- Lower rail of a propeller guard, clamped between motor and arm at each corner of a quadcopter. One flat piece must fit all four corners, turned over at two.
- Datum: the motor's axis; the arm, 10 mm wide, runs along y underneath.
- Motor: base 25.6 mm across, M3 screws at (0, ±8) and (±9.5, 0). Its shaft end needs a 7 mm opening.
- Two posts, 6 mm across, stand on the rail on M3 screws at (70.5, 0) and (-27, 70.5). The rail joins them round the outside. An upper rail joins their tops, and at (-27, 70.5) a link under each rail runs to the next guard.
- The propeller above has a radius of 63.5 mm.
- Three 1.8 mm leads drop from the motor at y = -4.4 to -8.4, x = 6.3 or -6.3 depending on the corner. The piece must come off with these leads still soldered.
- Load: bumps of some 37 N on top of the post at (70.5, 0), which is 37.5 mm long. With the upper rail and links fitted, this is the force that closes the gap to the blade tips.
- Low cost; 800 a year.

Being flat and needing stiffness at low cost, the guard is routed from 2.5 mm phenolic laminate. Polycarbonate is tougher, but has about a third of the stiffness.

The rail is 7 mm wide, which leaves 1.9 mm beside the 3.2 mm screw holes. It follows an octagon 70.5 mm from the axis, so the nearer post clears the blade tips by 4 mm. Its bends have a 15 mm radius.

A seat 29 mm across lies under the motor. From it, one straight strut runs to each post and carries its share of a bump to the arm. A strut can't take 37 N alone: 37 x 37.5 = 1390 N mm on its 7 x 2.5 mm section gives 190 MPa, and the laminate breaks at some 100 to 150 MPa. The upper rail and the links spread the bump over the other posts, so the quadcopter must not fly without them. Even then, 37 N uses up the 4 mm gap, and a harder bump pushes the post into the blades. Fillets of 2 mm ease the corners where struts, seat and rail meet.

For the leads, the seat has two notches 3.6 mm wide, one on each side of the arm's line, so the piece works either way up. They are open at the rim: once the motor and both posts are unscrewed, the guard slides off past the soldered leads.

The part in CadQuery (millimetres):

```python
"""Lower guard."""

import math
import cadquery as cq

MOTOR_X = 85
SIDES = (-1, 1)
PROP_D = 127
M3_CLEAR = 3.2
RAIL_W = 7
RAIL_T = 2.5
RAIL_R = 15
RAIL_END_R = 1.5
POST_D = 6
TIP_GAP = 4
GUARD = PROP_D / 2 + TIP_GAP + POST_D / 2  # from a motor to the rails' middle line, an octagon
OCTAGON = math.tan(math.radians(22.5))
OUTER_POST_X = 58
SEAT_D = 29
SEAT_RELIEF = 7
GUARD_POSTS = [(GUARD, 0), (OUTER_POST_X - MOTOR_X, GUARD)]  # inner and outer, from the motor
LEAD_X = 6.3
LEAD_Y = 6.4
LEAD_PITCH = 2
LEAD_NOTCH, LEAD_NOTCH_R = 3.6, 0.8  # open to the seat's rim, so that a guard is changed with the leads in place
MOTOR_HOLES_ALONG, MOTOR_HOLES_ACROSS = 16, 19


def guard_bow():
    near, far = GUARD - RAIL_W / 2, GUARD + RAIL_W / 2
    end_x = GUARD_POSTS[1][0]
    bow = (
        cq.Workplane("XY")
        .polyline([
            (near, -RAIL_W / 2),  # it ends square at the inner post
            (far, -RAIL_W / 2),
            (far, far * OCTAGON),
            (far * OCTAGON, far),
            (end_x, far),
            (end_x, near),
            (near * OCTAGON, near),
            (near, near * OCTAGON),
        ])
        .close()
        .extrude(RAIL_T)
    )
    for x, y, radius in [
        (far, -RAIL_W / 2, RAIL_END_R),
        (far, far * OCTAGON, RAIL_R + RAIL_W / 2),
        (far * OCTAGON, far, RAIL_R + RAIL_W / 2),
        (near, near * OCTAGON, RAIL_R - RAIL_W / 2),
        (near * OCTAGON, near, RAIL_R - RAIL_W / 2),
    ]:
        bow = bow.edges(cq.selectors.NearestToPointSelector((x, y, RAIL_T / 2))).fillet(radius)
    return bow


def motor_holes():
    return [(0, side * MOTOR_HOLES_ALONG / 2) for side in SIDES] + [(side * MOTOR_HOLES_ACROSS / 2, 0) for side in SIDES]


# a strut from the motor seat to each post
inner_strut = cq.Workplane("XY").center(GUARD / 2, 0).rect(GUARD, RAIL_W).extrude(RAIL_T)
post_x, post_y = GUARD_POSTS[1]
reach = math.hypot(post_x, post_y)
outer_strut = (
    cq.Workplane("XY")
    .center(post_x / 2, post_y / 2)
    .slot2D(reach + RAIL_W, RAIL_W, math.degrees(math.atan2(post_y, post_x)))
    .extrude(RAIL_T)
)
seat = cq.Workplane("XY").circle(SEAT_D / 2).extrude(RAIL_T)
guard = guard_bow().union(inner_strut).union(outer_strut).union(seat)

# where the struts meet the rail, inside the bow
rail_y = GUARD - RAIL_W / 2
rail_crotches = [
    (GUARD - RAIL_W / 2, RAIL_W / 2),
    ((RAIL_W / 2 * reach + post_x * rail_y) / post_y, rail_y),
]


def is_crotch(edge):
    c = edge.Center()
    return abs(math.hypot(c.x, c.y) - SEAT_D / 2) < 0.01 or any(
        math.hypot(c.x - x, c.y - y) < 0.01 for x, y in rail_crotches
    )


def is_notch_mouth(edge):
    c = edge.Center()
    return c.y < -LEAD_Y and abs(abs(abs(c.x) - LEAD_X) - LEAD_NOTCH / 2) < 0.01


guard = guard.edges("|Z").filter(is_crotch).fillet(2)

# for the motor leads, either way up
notches = (
    cq.Workplane("XY")
    .pushPoints([(side * LEAD_X, LEAD_PITCH - LEAD_Y - SEAT_D / 2) for side in SIDES])
    .slot2D(SEAT_D + LEAD_NOTCH, LEAD_NOTCH, 90)
    .extrude(RAIL_T)
)
guard = guard.cut(notches).edges("|Z").filter(is_notch_mouth).fillet(LEAD_NOTCH_R)

guard = (
    guard.faces(">Z")
    .workplane(origin=(0, 0, 0))
    .hole(SEAT_RELIEF)
    .faces(">Z")
    .workplane(origin=(0, 0, 0))
    .pushPoints(GUARD_POSTS + motor_holes())
    .hole(M3_CLEAR)
)

result = guard
```
